- One of two sides of a chain conveyor's drive head; also holds the gearmotor against turning.
- Datum: the sprocket's axis on the plate's outer face. x runs along the track, y away from the carrying face, depth inward, in mm.
- Beam end at x = -208, from y = -53 to 11. The head is 65 wide.
- Bearing 17 x 35 x 10, its inner face at depth 14.5; its shaft passes out through the plate.
- M6 screws at y = -21: beam connector at x = -198.5 (seat depth 9.5), spacers with 12 mm spigots at x = -125 and -68 (seat depth 8).
- Plastic guides: screws at (-170, 4.5), (-138, 10), and on a 33 radius at 0 and ±75°. One more hole in the guide, 5 wide at (-197, 1.5), has no screw and stays open to the outside through the plate.
- Torque arm: bush of 14 bore at (-96, -24), 15 to 26 outside the plate, loaded with 300 N. A motor screw crosses 31 out.
- Bearing load up to 0.8 kN.
- 4,000 a year, indoors, hosed.

This plate has a bearing, three frame joints, five guide screws and a pin on one thin wall. Die casting puts them all in one piece, and 4,000 a year pay for the die. In A380 the web can be 3 mm. A flange 18 mm deep along the carrying edge and two long ribs toward the bearing hub give it stiffness. Round the end the rim is only 6.5 mm deep, to seat the guide.

The pin for the torque arm is cast on. It is 14 mm thick, stands on a 24 mm boss and ends 28 mm out, 3 mm before the motor's screw. Both are hollow so that the metal stays even. At the pin's root 300 N at 8 mm give 2.4 N m, or about 10 N/mm².

The bearing and spigot seats, the connector's seat and the screw holes are milled, because they set the shaft's position. The rest is painted as cast.

The model, in CadQuery:

```python
"""Motor side plate. z = 0 is its outer face and z points outward, so depths inward are negative."""

from math import acos, atan2, cos, hypot, pi, radians, sin, sqrt, tan
import cadquery as cq

DRAFT, BLEND = 1.5, 0.6
STOCK = 0.4  # on cast faces that are machined
AXLE_Z = 53
TRACK_X = -101
BEAM_W, BEAM_H = 65, 64  # X65 conveyor beam
HEAD_L, END_R = 208, AXLE_Z
BEAM_MID, BEAM_TOP = BEAM_H / 2 - END_R, BEAM_H - END_R
WEB, RIM_W, RIB_W, FLANGE_W = 3, 6.5, 14.5, 18
RAMP_FOOT, RAMP_R, RAMP_TIP, RAMP_RISE = -172, 73, -127, 15.5
RIM_START = (-99, 26.5)
FLANGE_END = -13
RIB_IN, RIB_MID, RIB_OUT, RIB_STEP = 10.95, 13.8, 17.3, -175
RIB_ENDS = (-39, -30)
ROOT_BOSS_D, ROOT_SEAT = 14, 9.5
ROOT_SCREW = (-198.5, BEAM_MID)
SPACER_SCREWS = [(-125, BEAM_MID), (-68, BEAM_MID)]
SPACER_D = 12
SPACER_BOSS_D = 18
SPACER_BOSS_H = 12
SPACER_SEAT = 8
OPEN_HOLE, OPEN_HOLE_SINK = (-197, 1.5), 11.4
BAND_W, BAND_DEEP, BAND_GAP = 12, 0.6, 10
GUSSET_X = -76
FRAME_BEARING, SHAFT_FLOAT = (17, 35, 10), 0.2  # 6003, sealed
HUB_D, HUB_H, HUB_RELIEF_D = 42, 14.5, 30
HUB_SEAT = HUB_H - FRAME_BEARING[2] - SHAFT_FLOAT
TORQUE_PIN, PIN_D, PIN_BOSS_D, PIN_H = (-96, -24), 14, 24, 28
ARM_T = 6.35
BUSH_FLANGE = (26, 3)
GUIDE_PROUD = 2
GUIDE_SCREWS, GUIDE_SCREW_D = [(-170, 4.5), (-138, 10)], 3.5
GUIDE_BOSS_D = 7.5
STEER_SCREW_R = 33
STEER_ANGLES = (-75, 0, 75)
STEER_SCREWS = [(STEER_SCREW_R * cos(radians(a)), STEER_SCREW_R * sin(radians(a))) for a in STEER_ANGLES]
SINK_D = {4: 8.96, 5: 11.2, 6: 13.44}  # heads to ISO 10642
FACE_X = 44
CENTRE = [(0, 0)]
SLOPE = tan(radians(DRAFT))
LEFT = -HEAD_L - 5  # the casting is built past its left end, then trimmed
TIP = (RAMP_TIP, BEAM_TOP + RAMP_RISE - GUIDE_PROUD)


def block(x0, x1, y0, y1, z0, z1):
    """A drafted rectangular block; it narrows toward z1."""
    y0, y1 = sorted((y0, y1))
    inset = abs(z1 - z0) * SLOPE
    length = (
        cq.Workplane("XZ", origin=(0, y1 + 1, 0))
        .polyline([(x0, z0), (x1, z0), (x1 - inset, z1), (x0 + inset, z1)])
        .close()
        .extrude(y1 - y0 + 2)
    )
    width = (
        cq.Workplane("YZ", origin=(x0 - 1, 0, 0))
        .polyline([(y0, z0), (y1, z0), (y1 - inset, z1), (y0 + inset, z1)])
        .close()
        .extrude(x1 - x0 + 2)
    )
    return length.intersect(width)


def turned(points, places=CENTRE):
    """Revolves a half section of (radius, z) points about z, at each place."""
    body = cq.Workplane("XZ").polyline(points).close().revolve(360, (0, 0), (0, 1)).val()
    return cq.Workplane("XY").pushPoints(places).eachpoint(lambda loc: body.moved(loc))


def round_boss(d, z0, z1, places=CENTRE, angle=DRAFT):
    return turned([(0, z0), (d / 2, z0), (d / 2 - abs(z1 - z0) * tan(radians(angle)), z1), (0, z1)], places)


def core(d, z0, z1, places=CENTRE):
    return round_boss(d, z0, z1, places, 2)


def bore(d, z0, z1, places=CENTRE, lead=0):
    """A plain hole from z0 to z1, with a lead-in chamfer at z0."""
    way = 1 if z1 > z0 else -1
    return turned([(0, z0), (d / 2 + lead, z0), *([(d / 2, z0 + way * lead)] if lead else []), (d / 2, z1), (0, z1)], places)


def teardrop(inset, z0, z1):
    """The round end, with the straight flange and the sloping rim that leave it; it narrows toward z1."""
    r, (sx, sy) = END_R - inset, RIM_START
    touch = atan2(sy, sx) - acos(END_R / hypot(sx, sy))
    return (
        cq.Workplane("XY", origin=(0, 0, z0))
        .moveTo(LEFT, -r)
        .lineTo(0, -r)
        .threePointArc((r, 0), (r * cos(touch), r * sin(touch)))
        .lineTo(LEFT, (r - LEFT * cos(touch)) / sin(touch))
        .close()
        .extrude(z1 - z0, taper=DRAFT)
    )


def ramp_section(z):
    """The space above the beam and the ramp, at height z."""
    foot = (RAMP_FOOT + 3, BEAM_TOP)
    dx, dy = TIP[0] - foot[0], TIP[1] - foot[1]
    chord = hypot(dx, dy)
    rise = sqrt(RAMP_R**2 - chord**2 / 4) / chord
    cx, cy = (TIP[0] + foot[0]) / 2 - rise * dy, (TIP[1] + foot[1]) / 2 + rise * dx
    r = RAMP_R + z * SLOPE
    first, last = atan2(foot[1] - cy, foot[0] - cx), -pi / 4
    start, middle, end = [(cx + r * cos(a), cy + r * sin(a)) for a in (first, (first + last) / 2, last)]
    return (
        cq.Workplane("XY", origin=(0, 0, z))
        .moveTo(*start)
        .threePointArc(middle, end)
        .lineTo(LEFT, end[1])
        .lineTo(LEFT, start[1])
        .close()
        .val()
    )


# the side plate's teardrop, and its edge from the rim to the ramp's tip
crest = atan2(RIM_START[0] - TIP[0], TIP[1] - RIM_START[1])
crest_plane = cq.Plane(origin=(*TIP, 0), xDir=(cos(crest), sin(crest), 0), normal=(sin(crest), -cos(crest), 0))
plate = teardrop(0, 0, FLANGE_W).union(
    cq.Workplane(crest_plane)
    .polyline([(-30, 0), (0, 0), (-FLANGE_W * SLOPE, FLANGE_W), (-30, FLANGE_W)])
    .close()
    .extrude(100, both=True)
)

# the field inside its flange and rim, open toward the beam and the guide
plate = plate.cut(teardrop(WEB - 0.6, FLANGE_W, WEB))
plate = plate.cut(block(LEFT, RIM_START[0], BEAM_MID, END_R, FLANGE_W, WEB))
keep = -END_R + 2 * WEB
plate = plate.cut(block(LEFT, 60, keep, 60, FLANGE_W, RIM_W))
plate = plate.cut(block(FLANGE_END, 60, -60, 60, FLANGE_W, RIM_W))

# two ribs hold the connector and run on toward the hub
for side, end in zip((1, -1), RIB_ENDS):
    plate = plate.union(block(LEFT, end, BEAM_MID + side * RIB_MID, BEAM_MID + side * RIB_OUT, 0, RIB_W))
    plate = plate.union(block(LEFT, RIB_STEP, BEAM_MID + side * RIB_IN, BEAM_MID + side * (RIB_MID + RIB_OUT) / 2, 0, RIB_W))
plate = plate.union(block(LEFT, -HEAD_L + WEB + 0.5, BEAM_MID - RIB_MID, BEAM_MID + RIB_MID, 0, ROOT_SEAT - 0.3))
plate = plate.union(block(GUSSET_X - 2, GUSSET_X + 2, BEAM_MID + RIB_MID + 1, BEAM_MID + RIB_OUT + 2, 1, RIB_W - 5))

# the drafted left end
plate = plate.intersect(block(-HEAD_L, 100, -100, 100, 0, FLANGE_W))

plate = (
    plate.union(round_boss(ROOT_BOSS_D + 0.5, 1, ROOT_SEAT + STOCK, [ROOT_SCREW]))
    .cut(core(5.4, ROOT_SEAT + STOCK, 0, [ROOT_SCREW]))
    .union(round_boss(SPACER_BOSS_D + 0.5, 1, SPACER_BOSS_H, SPACER_SCREWS))
    .cut(core(SPACER_D - 2 * STOCK, SPACER_BOSS_H, SPACER_SEAT + STOCK, SPACER_SCREWS))
    .cut(core(5.4, SPACER_SEAT + STOCK, 0, SPACER_SCREWS))
    .union(round_boss(GUIDE_BOSS_D + 1, 1, RIM_W, STEER_SCREWS))
)

# bearing hub
plate = (
    plate.union(round_boss(HUB_D + 1, 1, HUB_H))
    .cut(core(FRAME_BEARING[1] - 2 * STOCK, HUB_H, HUB_SEAT + STOCK))
    .cut(core(HUB_RELIEF_D, HUB_SEAT + STOCK, WEB - 0.5))
)

# the corners where the web meets the walls that rise above it
floors = plate.faces("+Z").filter(lambda face: abs(face.Center().z - WEB) < 0.01)
walls = plate.faces().filter(lambda face: face.Center().z - WEB > 0.05).edges().vals()
roots = [edge for edge in floors.edges().vals() if any(edge.isSame(other) for other in walls)]
plate = plate.newObject(roots).fillet(BLEND)

# the ramp, and the edge along the beam's top
plate = plate.cut(cq.Workplane(obj=cq.Solid.makeLoft([ramp_section(-1), ramp_section(FLANGE_W + 1)], True)))

# shallow band on the outer face, broken at each screw
stops = [ROOT_SCREW[0], *(x for x, _ in SPACER_SCREWS)]
for a, b in zip(stops, stops[1:]):
    plate = plate.cut(
        cq.Workplane("XY", origin=((a + b) / 2, BEAM_MID, 0))
        .rect(b - a - 2 * BAND_GAP - 3, BAND_W - 3)
        .offset2D(1.5)
        .extrude(BAND_DEEP, taper=20)
    )

ARM_X = -FACE_X - ARM_T  # its face toward the frame
PIN_SHOULDER = ARM_X - BUSH_FLANGE[1] - 1 - (TRACK_X + BEAM_W / 2)

# The mirrored plate, with an opening for the drive shaft and a hollow pin for the torque arm.
boss, pin = PIN_BOSS_D / 2, PIN_D / 2
pin_outside = [(0, -1), (boss + 1.5, -1), (boss + 1.5, 0), (boss, 1.5), (boss - 0.4, PIN_SHOULDER), (pin + 0.9, PIN_SHOULDER), (pin + 0.15, PIN_SHOULDER + 0.8),
               (pin - 0.15, PIN_H - 1), (pin - 1, PIN_H), (0, PIN_H)]
pin_inside = [(0, -WEB), (boss - 3.3, -WEB), (boss - 4, PIN_SHOULDER - 4), (pin - 3, PIN_SHOULDER - 2), (pin - 3.7, PIN_H - WEB), (0, PIN_H - WEB)]
plate = (
    plate.mirror("XY")
    .cut(core(HUB_RELIEF_D - 0.2, -WEB, 0))
    .union(turned(pin_outside, [TORQUE_PIN]))
    .cut(turned(pin_inside, [TORQUE_PIN]))
)

PLATE_HOLES = [([ROOT_SCREW, *SPACER_SCREWS], 6.6, SINK_D[6]), ([OPEN_HOLE], 6.6, OPEN_HOLE_SINK), (GUIDE_SCREWS + STEER_SCREWS, 3.9, 2 * GUIDE_SCREW_D)]

# Seats, holes and countersinks
plate = (
    plate.cut(bore(FRAME_BEARING[1], -HUB_H, -HUB_SEAT, lead=0.5))
    .cut(bore(ROOT_BOSS_D + 1.5, -(ROOT_SEAT + 1), -ROOT_SEAT, [ROOT_SCREW]))
    .cut(bore(SPACER_D, -SPACER_BOSS_H, -SPACER_SEAT, SPACER_SCREWS, lead=0.5))
)
for places, d, sink in PLATE_HOLES:
    plate = plate.cut(bore(d, 0, -SPACER_BOSS_H, places, lead=(sink - d) / 2))

result = plate
```
